Under each rear motor of a 40 g quadcopter something must close the motor's housing, keep the motor from being driven out downward, and serve as a landing foot, even when the craft falls 1 m onto it (0.4 J). With the motor's axis as z and the ground at z = 0, the 7 mm can ends at z = 4 mm, the arm's housing above ends at z = 12.1 with 8.7 mm outside diameter, and on its ±y sides it has barbs 1.4 mm wide, topping out at z = 17.7 and standing out to 4.8 mm from the axis. Two 0.75 mm leads leave the can's lower end and have to rise at x = −6 into the arm's open channel; the yearly need is 400,000.

The part is a thin cup that has to clip on once and take landings, so I choose PA6, injection moulded in a straight pull, with walls of about 0.7 mm round the can.

The cup tapers to a rounded foot about 2 mm across that stands on z = 0. Inside, a 1.6 mm peg rises to z = 3.85, which is 0.15 mm under the can. If a propeller is pressed on hard, or a crash pushes the shaft down, the motor lands on the peg and goes no further.

Toward the arm a duct 3.4 mm wide bulges out to x = −7.6. Its room is 1.8 mm wide at the top, enough for both leads side by side, and they turn up in it without a sharp bend.

Two stirrups reach up to z = 19. Each has two legs and a thinner bar that springs over the barb and laps it by about 0.3 mm, with 0.15 mm of play. The window between the legs keeps the catch free of side slides.

The model, in CadQuery:

```python
"""Rear pod cap."""

import math
import cadquery as cq

DRAFT = 0.75
FIT = 0.15  # play between mouldings and under catches, for a tolerance of 0.1
SEAM_Z = 16
ARM_H = 3.7
ARM_WALL = 0.8
ARM_Z = SEAM_Z - 0.2 - ARM_H
CAN_D = 7
MOTOR_Z = 4
POD_D = 8.7
CATCH_Z, CATCH_W, STIRRUP_W = 5.6, 1.4, 3.5  # the clips at each side of a pod
DUCT_X, DUCT_W = -7.6, 3.4  # the cap's duct for the leads, toward the arm


def peg(at, z0, z1, d, draft=DRAFT):
    """A round boss or core pin, d across at z0, that narrows toward z1."""
    tip = d - 2 * abs(z1 - z0) * math.tan(math.radians(draft))
    cone = cq.Solid.makeCone(d / 2, tip / 2, abs(z1 - z0), cq.Vector(*at, z0), cq.Vector(0, 0, z1 - z0))
    return cq.Workplane(obj=cone)


def rib(at, z0, z1, size, draft=DRAFT):
    """A rib or pocket of that size at z0, which narrows toward z1."""
    plane = cq.Plane(origin=(*at, z0), xDir=(1, 0, 0), normal=(0, 0, z1 - z0))
    return cq.Workplane(plane).rect(*size).extrude(abs(z1 - z0), taper=draft)


def duct(seat, wall=0.0):
    """The bulge in which the leads turn up from the brush plate, or the room in it."""
    return (
        rib(((DUCT_X + wall - 1.6) / 2, 0), ARM_Z, seat - 2.2 + wall, (-DUCT_X - wall - 1.6, DUCT_W - 2 * wall))
        .faces("<Z")
        .edges("<X")
        .fillet(2 - wall)
    )


def stirrup_window():
    return rib((0, 0), ARM_Z - 3, ARM_Z + CATCH_Z + FIT, (CATCH_W + 0.5, POD_D + 3), draft=0.6)


lift = 0

r, seat = POD_D / 2, MOTOR_Z + lift
profile = (
    cq.Sketch()
    .polygon([(0, 0), (0.95, 0), (1.1, seat - 3), (r - 0.1, seat - 1.5), (r, ARM_Z), (0, ARM_Z), (0, 0)])
    .vertices(cq.selectors.NearestToPointSelector((r - 0.1, seat - 1.5, 0)))
    .fillet(1.6)
    .reset()
    .vertices(cq.selectors.NearestToPointSelector((0.95, 0, 0)))
    .fillet(0.6)
    .reset()
)
cap = cq.Workplane("XZ").placeSketch(profile).revolve(360, (0, 0, 0), (0, 1, 0))
cap = cap.union(duct(seat))

# stirrups: two legs, and a thinner bar that catches the barb
for side in (1, -1):
    leg = rib((0, side * (r + 0.45)), ARM_Z, ARM_Z + CATCH_Z + 1.3, (STIRRUP_W, 0.8), draft=0.6)
    foot = (
        cq.Workplane(cq.Plane(origin=(0, 0, ARM_Z), xDir=(0, side, 0), normal=(side, 0, 0)))
        .polyline([(r - 0.8, 0), (r - 0.8, -2.8), (r + 0.85, -0.8), (r + 0.85, 0)])
        .close()
        .extrude(STIRRUP_W / 2, both=True)
    )
    notch = rib((0, side * (r + 1.2)), ARM_Z + CATCH_Z + 1.3, ARM_Z + CATCH_Z, (CATCH_W + 0.35, 1), draft=0.6)
    cap = cap.union(leg.union(foot).cut(notch).cut(stirrup_window()))

# the room, less the peg
room = (
    cq.Workplane("XZ")
    .polyline([
        (0, seat - 2),
        (1, seat - 2),
        (CAN_D / 2 - 0.6, seat - 1.1),
        (CAN_D / 2 + 0.07, seat - 0.3),
        (CAN_D / 2 + 0.15, ARM_Z),
        (0, ARM_Z),
    ])
    .close()
    .revolve(360, (0, 0, 0), (0, 1, 0))
    .union(duct(seat, ARM_WALL))
    .cut(peg((0, 0), seat - 2.5, seat - FIT, 1.6))
)

result = cap.cut(room)
```
